This piece roots a soft pneumatic finger: it holds the silicone body, which is cast hot on to it, and feeds it air at up to 85 kPa, which pulls the body forward with 37 N. Distances run forward from the back plate's front face, heights from the underside. Plate and gripper clamp are 50 by 34 mm with 3 mm corners; four M2 screws sit 18.5 mm either side at heights 3 and 31.5, and an R1/8 fitting enters centrally at 18. Two housings, 8 wide and 23 high from height 6, centred 18.5 either side, reach 25 forward; their ears, 2 thick, 8 wide and 34 high, lie against the plate, and their outer windows, 5.5 to 12.5 forward at height 18, must stay visible. The silicone spans heights 4 to 31, its air room starting 27 forward. Two mesh tails, 4.5 wide, 6.75 either side at height 12, end 13.5 forward. Twenty a year.

Silicone bonds poorly to most plastics, so I let it lock in mechanically. A box 25 mm wide stands on a 7 mm flange, and its walls are full of 2.5 mm holes that the silicone flows through. Holes in two directions and a hollow inside suit powder printing, and PA12 stands the hot cure.

Inside the box a spout of 14 mm diameter with an 8 mm bore carries the air to the first room. The silicone surrounds it and cures on to it when it is primed, and that is the seal. The box is 19 mm wide inside, so the mesh tails pass on both sides of the spout and are cast in.

The port is drilled to 8.8 mm and tapped for the fitting. Whether the powder's own pores leak is to be tested. The flange has a window for each housing with 0.2 mm of play, a 2 mm recess for its ears, and a rounded scoop outside that keeps its window in view.

CAD program (build123d, mm):

```python
"""Connector. Silicone locks in the pores of its box and cures on to the primed spout: this is the air seal.

x runs rearward from the housings' front ends, 25 mm ahead of the back plate's front face; z is the height from the underside.
"""

from build123d import *

BASE_L, BASE_W, BASE_H, BASE_R = 32, 50, 34, 3
SIDES = (-1, 1)
BOTTOM, TOP = 4, 31
WALL = 2
CHAIN_Y = 18.5
PLAY = 0.2
PLATE_T, FLANGE_T = 7, 7
FLANGE_REAR = BASE_L - PLATE_T
FLANGE_X = FLANGE_REAR - FLANGE_T
SCOOP_R = 4.5
BOX_W = 25
BOX_FRONT, BOX_STEP, BOX_WALL, BOX_END = -1, 7, 3, 16.5
AIR_Z, AIR_BORE, SPOUT_D, SPOUT_FRONT, SPOUT_GAP = 18, 8, 14, -2, 1
PORE_D = 2.5
TOP_PORES = [(x, y) for x in (1.5, 5, 10, 14.5) for y in (-6, 0, 6)]
SIDE_PORE_X, SIDE_PORE_PITCH, SIDE_PORE_RISE = 8, 3.4, 5  # five by three
PORT_DRILL = 8.8
PORT_DEPTH = 13
SCREW_Z = (3, 31.5)
M2_CLEAR = 2.4
SCREW_PLACES = [(side * CHAIN_Y, z) for side in SIDES for z in SCREW_Z]
HOUSING_W, HOUSING_Z, HOUSING_H, EAR_T = 8, 6, 23, 2
FROM_X = (Align.MIN, Align.CENTER, Align.MIN)
TO_X = (Align.MAX, Align.CENTER, Align.MIN)

with BuildPart() as part:
    with BuildSketch(Plane.YZ.offset(FLANGE_X)):
        RectangleRounded(BASE_W, BASE_H, BASE_R, align=(Align.CENTER, Align.MIN))
        with Locations([(side * CHAIN_Y, HOUSING_Z + HOUSING_H / 2) for side in SIDES]):
            Rectangle(HOUSING_W + 2 * PLAY, HOUSING_H + 2 * PLAY, mode=Mode.SUBTRACT)
        with Locations(SCREW_PLACES):
            Circle(M2_CLEAR / 2, mode=Mode.SUBTRACT)
    extrude(amount=FLANGE_T)
    with Locations([(FLANGE_REAR, side * CHAIN_Y, 0) for side in SIDES]):
        Box(EAR_T, HOUSING_W + 2 * PLAY, BASE_H, align=TO_X, mode=Mode.SUBTRACT)  # seats of the housings' ears
    for side in SIDES:  # scoops that bare the housings' windows
        with BuildSketch(Plane.XZ.offset(side * BASE_W / 2)):
            with Locations((FLANGE_X, HOUSING_Z + HOUSING_H / 2)):
                RectangleRounded(2 * (FLANGE_T - EAR_T), HOUSING_H + 2 * PLAY, SCOOP_R)
        extrude(amount=BASE_W / 2 - CHAIN_Y, both=True, mode=Mode.SUBTRACT)
    with Locations((BOX_STEP, 0, BOTTOM)):
        Box(FLANGE_X - BOX_STEP, BOX_W, TOP - BOTTOM, align=FROM_X)
    with Locations((BOX_FRONT, 0, BOTTOM + WALL)):
        Box(BOX_STEP - BOX_FRONT, BOX_W, TOP - BOTTOM - 2 * WALL, align=FROM_X)
    with BuildSketch(Plane.YZ.offset(BOX_FRONT)):
        with Locations((0, AIR_Z)):
            Rectangle(BOX_W - 2 * BOX_WALL, SPOUT_D + 2 * SPOUT_GAP)
    extrude(amount=BOX_END - BOX_FRONT, mode=Mode.SUBTRACT)
    with BuildSketch():
        with Locations(TOP_PORES):
            Circle(PORE_D / 2)
    extrude(amount=BASE_H, mode=Mode.SUBTRACT)
    with BuildSketch(Plane.XZ):
        with Locations((SIDE_PORE_X, AIR_Z)):
            with GridLocations(SIDE_PORE_PITCH, SIDE_PORE_RISE, 5, 3):
                Circle(PORE_D / 2)
    extrude(amount=BOX_W / 2, both=True, mode=Mode.SUBTRACT)
    with BuildSketch(Plane.YZ.offset(SPOUT_FRONT)):
        with Locations((0, AIR_Z)):
            Circle(SPOUT_D / 2)
    extrude(amount=BOX_END - SPOUT_FRONT)
    with Locations(Plane.YZ.offset(FLANGE_REAR)):
        with Locations((0, AIR_Z)):
            CounterBoreHole(AIR_BORE / 2, PORT_DRILL / 2, PORT_DEPTH)  # drilled a little over the 8.57 mm core and tapped Rp1/8

result = part.part
```
